- Purpose: hold a magnetic read head 0.4 mm from two encoder rings in a robot joint.
- Datum: the joint's axis and the rear face of the motor's cover, z = 0.
- Rings: 44 mm across, at z = 14.7 to 16.7 and 17.4 to 19.4.
- Read head: 6 deep toward the axis, 12 wide, 5 high, glued on by its back. It must clear the brake by 0.6.
- In the way: a brake 86 mm across, up to z = 14. A circuit board lies at z = 20.
- Cover: its rim is 102 mm across and 2.5 thick, turned together with the shaft bearing's seat. Two M3 threads lie beneath it at 46.8 from the axis, 4 to each side of the bracket's middle; their holes in the cover have play.
- The gap must hold within 0.1 mm without adjustment.
- Light load, motor warmth, vibration. 400 a year.

The gap is the whole task, and screws in clearance holes can't set it. The bracket therefore has a lip 2.2 mm thick that hangs over the cover's rim and is pushed against it. That rim is turned with the bearing's seat, so it runs true to the axis.

The body is a stepped block of 6061-T6, 17 mm wide, milled from both sides. Its column stands on the cover outside the brake, with 0.5 mm between them. From there an arm reaches in over the brake to 28.4 mm from the axis. Head, gap and ring radius add up to that: 6 + 0.4 + 22.

The arm is 4.4 mm thick, between the 0.6 mm gap over the brake and the top at z = 19. One millimetre is left under the board. The heads of the two M3 screws are sunk 3.2 mm to stay below the top.

CAD program (FreeCAD, mm):

```python
"""Encoder bracket 32. Holds the read head, apart from board and cap. Its lip lies against the rear cover's rim, which is turned with the bearing's seat, and so sets the gap within 0.1.
It is drawn where it lies in the joint: the cover's rear face, the brief's z = 0, is at z = 122 here (brake_z), and the bracket stands on the -x side."""

import math
import FreeCAD as App
import Part
from FreeCAD import Vector

CLEAR = {3: 3.4, 4: 4.5, 5: 5.5, 6: 6.6, 8: 9, 10: 11}  # ISO 273, medium
HEAD = {3: 5.5, 4: 7, 5: 8.5, 6: 10, 8: 13, 10: 16}  # ISO 4762
EDGE = 0.5  # lead-in chamfer of the joint's other pieces; here the gap between column and brake
DOWN = Vector(0, 0, -1)


def on_face(points, z):
    return [Vector(x, y, z) for x, y in points]


def drill(shape, places, diameter, depth):
    return shape.cut([Part.makeCylinder(diameter / 2, depth, place, DOWN) for place in places])


def counterbore(shape, places, thread, depth, through):
    shape = drill(shape, places, CLEAR[thread], through)
    return drill(shape, places, HEAD[thread] + 1, depth)


SHAFT_BEARING_W = 7
SEAL_W = 4
SEAL_WEB = 1
SHIM_T, END_PLAY = 0.45, 0.05  # the motor shaft lies between two shoulders; the shim is picked to leave this play
READ_GAP = 0.4
READ_HEAD, HEAD_LIFT = (6, 12, 5), 0.6  # radial depth, width and height; its gap over the brake
HEAD_BRACKET_W, HEAD_BRACKET_LIP, HEAD_BRACKET_Y, HEAD_BRACKET_SINK = 17, 2.2, 4, 3.2  # width, locating lip, and place and depth of its screws' seats


class JointSize:
    """One size of joint. z = 0 is the housing's face at the seam, +z runs toward the cap and +x toward the stub."""

    def __init__(self, number, clamp, output_bearing, spline, motor, can, brake, encoder, standoff_circle):
        self.number = number  # of the strain wave set
        self.clamp = clamp  # thickness of the clamp ring
        self.output_bearing = output_bearing  # bore, outside, width, static kN, grams
        self.spline = spline  # outside, width, pitch diameter, cup length, boss, boss bore, grams
        self.motor = motor  # outside, stack, length, stator bore, rotor bore, bare rim, N m, grams
        self.can = can  # outside of the motor housing
        self.brake = brake  # outside, height, N m, grams
        self.encoder = encoder  # outside of its rings
        self.standoff_circle = standoff_circle

    @property
    def bearing_back(self):
        return self.clamp + self.output_bearing[2]

    @property
    def cup_z(self):
        return self.bearing_back + (4 if self.number > 17 else 3)

    @property
    def spline_z(self):
        return self.cup_z + self.spline[3]

    @property
    def motor_face(self):
        return self.spline_z + self.spline[1]

    @property
    def front_bearing(self):
        return self.motor_face + 3 + SEAL_W + SEAL_WEB

    @property
    def end_winding(self):
        return (self.motor[2] - self.motor[1]) / 2

    @property
    def stack_z(self):
        return self.front_bearing + SHAFT_BEARING_W + 1 + self.end_winding

    @property
    def rear_bearing(self):
        return self.stack_z + self.motor[1] + 3

    @property
    def brake_z(self):
        return self.rear_bearing + SHAFT_BEARING_W + SHIM_T + END_PLAY + 2

    @property
    def brake_top(self):
        return self.brake_z + self.brake[1]


SIZE_32 = JointSize(
    32, clamp=7, output_bearing=(80, 120, 16, 42.1, 700),
    spline=(110, 14, 81.3, 24, 56, 28, 890),
    motor=(85, 23, 34, 63, 51, 2.2, 2.4, 652), can=102, brake=(86, 14, 2.5, 430), encoder=44, standoff_circle=94)


def head_bracket_screws(j, z):
    return on_face([(-math.sqrt((j.standoff_circle / 2) ** 2 - HEAD_BRACKET_Y ** 2), side * HEAD_BRACKET_Y) for side in (-1, 1)], z)


def head_back(j):
    """From the axis to the read head's back."""
    return j.encoder / 2 + READ_GAP + READ_HEAD[0]


def head_bracket_top(j):
    return j.brake_top + READ_HEAD[2]


j = SIZE_32

rim, inner, arm, top = -j.can / 2, -j.brake[0] / 2 - EDGE, j.brake_top + HEAD_LIFT, head_bracket_top(j)
outer, low = rim - HEAD_BRACKET_LIP, j.brake_z - HEAD_BRACKET_LIP
profile = [(outer, low), (rim, low), (rim, j.brake_z), (inner, j.brake_z), (inner, arm), (-head_back(j), arm), (-head_back(j), top), (outer, top)]
points = [Vector(x, -HEAD_BRACKET_W / 2, z) for x, z in profile]
bracket = Part.Face(Part.makePolygon(points + points[:1])).extrude(Vector(0, HEAD_BRACKET_W, 0))
bracket = counterbore(bracket, head_bracket_screws(j, top), 3, HEAD_BRACKET_SINK, top - j.brake_z)

result = bracket.removeSplitter()
Part.show(result)
```
